- Sits on the foot of a movable roller stand, under a cam lever that clamps the stand to a deck.
- Datum: the clamp's M12 stud, x toward the stand's middle, heights from the foot's top.
- The cam presses through a 35 x 5 washer and a pair of disc springs, 40 mm across and 3.6 high when shut, with 1.6 kN. The washer's top is then at 51.8.
- The lever, 14.3 mm thick, turns about an axis along x at height 75.8. Thrown open along the foot by about 165°, it must come to rest on this piece.
- A sprung ball unit, 40 mm across, stands at x = 37 and reaches up to 28; it pushes up with 1.8 kN.
- The foot is open below: 24 x 68 round the stud, and 43 wide out to the ball. It has M8 threads at x = 40, 37 to either side.
- Dust, rain. 240 a year.

Height settles the stock: the ball unit needs 28 mm from below and the springs a pocket from above. In 50.8 mm plate a 7.6 mm pocket leaves 15.2 mm between the two, and lets the washer stand 1 mm proud for the cam. At forces under 2 kN mild steel is ample. The outline is flame-cut with 8 mm corners; then the block is drilled, bored and pocketed.

It runs from x = -30 to 65 and is 100 mm long. That covers the foot's opening with 16 mm of bearing at each end, and puts the edge where the open lever lands at 164°.

The pocket is 41 mm wide for the 40 mm springs. The stud's hole is 13.5 mm, 10 mm from the ball's seat, which is 40 mm with a lead-in for pressing. Two 9 mm holes take long M8 screws beside the ball, where the upward push is.

The model, in CadQuery:

```python
"""Clamp block."""

import cadquery as cq

T51 = 50.8
LEAD_IN = 0.6
CLEAR = {3: 3.4, 4: 4.5, 5: 5.5, 6: 6.6, 8: 9, 10: 11, 12: 13.5, 16: 17.5}
CLAMP_BLOCK = (-30, 65, 100, T51)
CLAMP_SCREWS = [(40, -37), (40, 37)]
BALL_UNIT_X, BALL_UNIT_D, BALL_UNIT_DEPTH = 37, 40, 28
SPRING_POCKET = (41, 7.6)
CLAMP_ROD = 12

x0, x1, long, high = CLAMP_BLOCK
block = (
    cq.Workplane("XY")
    .center((x0 + x1) / 2, 0)
    .rect(x1 - x0, long)
    .extrude(high)
    .edges("|Z")
    .fillet(8)
    .faces(">Z")
    .workplane(origin=(0, 0, high))
    .cboreHole(CLEAR[CLAMP_ROD], *SPRING_POCKET)
    .faces(">Z")
    .workplane(origin=(0, 0, high))
    .pushPoints(CLAMP_SCREWS)
    .hole(CLEAR[8])
    .faces("<Z")
    .workplane(origin=(BALL_UNIT_X, 0, 0))
    .hole(BALL_UNIT_D, BALL_UNIT_DEPTH)
    .faces("<Z")
    .edges("%CIRCLE")
    .edges(cq.selectors.RadiusNthSelector(-1))
    .chamfer(LEAD_IN)
)

result = block
```
